Two state lamps, green and red, sit under a circuit board inside a fan module, and their light has to show at the module's face. Take the centre of the 2.2 mm hole in that face as datum. Straight behind it the way leads through a 2.6 mm hole in a bracket 10 mm back, then through a 3.5 mm fan hole from 10 to 38 mm back, centred 0.4 mm higher. The board's underside is 5.8 mm above the datum, with the lamps 49.5 mm back; leave them at least 1 mm. Behind the fan, a frame with a slot 2.4 mm wide and a pocket 4.4 mm wide and 1.4 mm deep, both open below, can hold the part. The pocket's top is 2.2 mm above the datum. It is fitted from behind. Yearly need: 100,000.

A round rod of clear polycarbonate, 2 mm in diameter, passes all three holes. It is injection moulded in a polished tool that parts in the plane of its bend.

The rod runs straight from 0.3 mm outside the face, then turns up on a 3.5 mm radius and ends 1.4 mm under the board. The bend costs some light. Rays along its inner side meet the outer wall at asin(2.5 / 4.5) = 34°, and PC reflects fully only above about 39°. Brightness is to be tested.

A flat key, 4 x 5 x 1.2 mm, lies against the fan's rear. It is too big for the fan's hole, so it sets the depth, and its flat sides in the frame's pocket keep the bent end under the lamps. A 0.2 mm chamfer at the front helps the rod into its holes.

The part in CadQuery (millimetres):

```python
"""Light pipe. The origin is the centre of the hole in the module's face; a flat key keeps the bent end under the lamp."""

import cadquery as cq

FAN_L = 28
FAN_FRONT = -10
FAN_REAR = FAN_FRONT - FAN_L
INNER_R = 0.45
DECK_TOP = 7.8
GUIDE_BASE = 2.4
CARD_Z = DECK_TOP + GUIDE_BASE
PIPE_D = 2
PIPE_Z = 4.4
LAMP_X, LAMP_GAP, PIPE_BEND, LENS_OUT = -49.5, 1.4, 3.5, 0.3
PIPE_KEY_W = 4
PIPE_KEY_H = 5
PIPE_KEY_T = 1.2

path = (
    cq.Workplane("XZ")
    .moveTo(LENS_OUT, 0)
    .lineTo(LAMP_X + PIPE_BEND, 0)
    .tangentArcPoint((LAMP_X, PIPE_BEND), relative=False)
    .lineTo(LAMP_X, CARD_Z - LAMP_GAP - PIPE_Z)
)
pipe = (
    cq.Workplane("YZ", origin=(LENS_OUT, 0, 0))
    .circle(PIPE_D / 2)
    .sweep(path)
    .faces(">X")
    .edges()
    .chamfer(0.2)
)
key = (
    cq.Workplane("YZ", origin=(FAN_REAR, 0, 0))
    .center(0, (PIPE_KEY_W - PIPE_KEY_H) / 2)
    .rect(PIPE_KEY_W, PIPE_KEY_H)
    .extrude(-PIPE_KEY_T)
    .edges("|X")
    .fillet(INNER_R)
)

result = pipe.union(key)
```
